- Stiff inside of the little finger's soft tip, on a prosthetic hand. 300 a year.
- Datum: axle of the finger's last joint; y toward the palm, z toward the tip.
- Seat: a fork's end face at z 8 has a recess 7 mm wide, 5 mm in y and 0.8 mm deep, centred at y −6, corners 1.65 mm. An M2 countersunk screw comes up through its middle and reaches z 9.9.
- Soft tip: bonded over the core, put on along a line that leans 16° from z toward the palm. It ends at z 24. Its outside runs from y −10.7 to 2.2 at z 10.5, and from y −3.5 to 2.75 at z 21.5. There a flat for pinching cuts its palm side; it passes through y 2, z 21.9 and faces 28° from z toward the palm.
- Links move on both sides, beyond x ±5.3.
- Load: 30 N at the core's end, from nail or pad side.

The load is small but must reach the fork without play. At the seat, 30 N on a 9.6 mm lever gives 0.29 N m, or 10 MPa in a 7 × 5 mm section. Aluminium 6061 is ample and holds an M2 thread, which a plastic core would strip sooner. The core is milled from bar; a casting tool would not pay for 300.

The foot is 0.04 mm smaller than its recess, so the recess stops it turning and the screw only pulls. That pull is about 0.29 N m / 2.5 mm = 116 N. The thread is 3.6 mm deep, beyond the screw's end.

For its first 4 mm the back leans 16°, along the line on which the soft tip goes on. The core then bends toward the palm and ends in a 2 mm radius at z 19.6, so the end is blunt as seen from the side. Left square, the edges along both sides of the core could still cut the silicone when the tip is pressed, so they are rounded to 0.5 mm everywhere above z 8; the adhesive fills the gap. Its width of 6.96 mm stays clear of the links.

CAD program (build123d, mm):

```python
"""Short tip core."""

import math
from build123d import *

PLAY = 0.04
CORNER_R = 1.65
M2 = 2
BRIDGE_TOP = 8
CORE_W, CORE_T, CORE_Y, CORE_SUNK, CORE_THREAD = 7, 5, -6, 0.8, 3.6
SHORT_TIP_L = 24
CORE_END_R, CORE_KNEE, TIP_DRAW = 2, 4, 16  # a tip comes off its core so many degrees toward the palm
CORE_EDGE_R = 0.5  # along both sides, so that no edge cuts the silicone
SHORT_CORE_END = (-1.2, SHORT_TIP_L - 6.4)


def outline(*corners):
    """A polygon from corners (u, v) or (u, v, radius)."""
    turn = sum(a[0] * b[1] - a[1] * b[0] for a, b in zip(corners, corners[1:] + corners[:1]))
    with BuildSketch() as sketch:
        Polygon(*[corner[:2] for corner in corners[::1 if turn > 0 else -1]], align=None)
        for u, v, radius in (corner for corner in corners if len(corner) == 3):
            fillet(sketch.vertices().sort_by_distance((u, v, 0))[0], radius)
    return sketch.sketch


def belt(*circles):
    """The outline stretched round circles (u, v, radius), listed anticlockwise; radius 0 is a corner."""
    spans = []
    for (u0, v0, r0), (u1, v1, r1) in zip(circles, circles[1:] + circles[:1]):
        angle = math.atan2(v1 - v0, u1 - u0) - math.acos((r0 - r1) / math.hypot(u1 - u0, v1 - v0))
        normal = Vector(math.cos(angle), math.sin(angle))
        spans.append((Vector(u0, v0) + normal * r0, Vector(u1, v1) + normal * r1))
    with BuildSketch() as sketch:
        with BuildLine():
            for (start, end), (following, _) in zip(spans, spans[1:] + spans[:1]):
                Line(start, end)
                if end != following:
                    TangentArc(end, following, tangent=end - start)
        make_face()
    return sketch.sketch


def window(u0, u1, v0, v1, radius=None):
    return outline(*[(u, v, radius) if radius else (u, v) for u, v in ((u0, v0), (u1, v0), (u1, v1), (u0, v1))])


def along_x(sketch, start, end):
    """A sketch in (y, z), extruded from one x to another."""
    with BuildPart() as prism:
        extrude(Plane.YZ.offset(start) * sketch, end - start, dir=(1, 0, 0))
    return prism.part


def along_z(sketch, start, end):
    """A sketch in (x, y), extruded from one z to another."""
    with BuildPart() as prism:
        extrude(Plane.XY.offset(start) * sketch, end - start, dir=(0, 0, 1))
    return prism.part


def centred(sketch, width):
    return along_x(sketch, -width / 2, width / 2)


def core_foot(play=0.0):
    return window(-(CORE_W - play) / 2, (CORE_W - play) / 2, CORE_Y - (CORE_T - play) / 2, CORE_Y + (CORE_T - play) / 2, CORNER_R)


def tip_core(end):
    """Its round end lies under the flat of the fingertip and takes the pinch."""
    back, front = CORE_Y - (CORE_T - PLAY) / 2, CORE_Y + (CORE_T - PLAY) / 2
    knee = (back + CORE_KNEE * math.tan(math.radians(TIP_DRAW)), BRIDGE_TOP + CORE_KNEE, 0)
    with BuildPart() as core:
        add(centred(belt((back, BRIDGE_TOP, 0), (front, BRIDGE_TOP, 0), (*end, CORE_END_R), knee), CORE_W - PLAY))
        for side in (0, -1):  # all edges of each side but the lowest, which lies on the fork
            fillet(core.faces().sort_by(Axis.X)[side].edges().sort_by(Axis.Z)[1:], CORE_EDGE_R)
        add(along_z(core_foot(PLAY), BRIDGE_TOP - CORE_SUNK, BRIDGE_TOP))
    return core.part


end = SHORT_CORE_END

with BuildPart() as core:
    add(tip_core(end))
    with Locations((0, CORE_Y, BRIDGE_TOP - CORE_SUNK)):
        Hole(M2 / 2, CORE_THREAD)

result = core.part
```
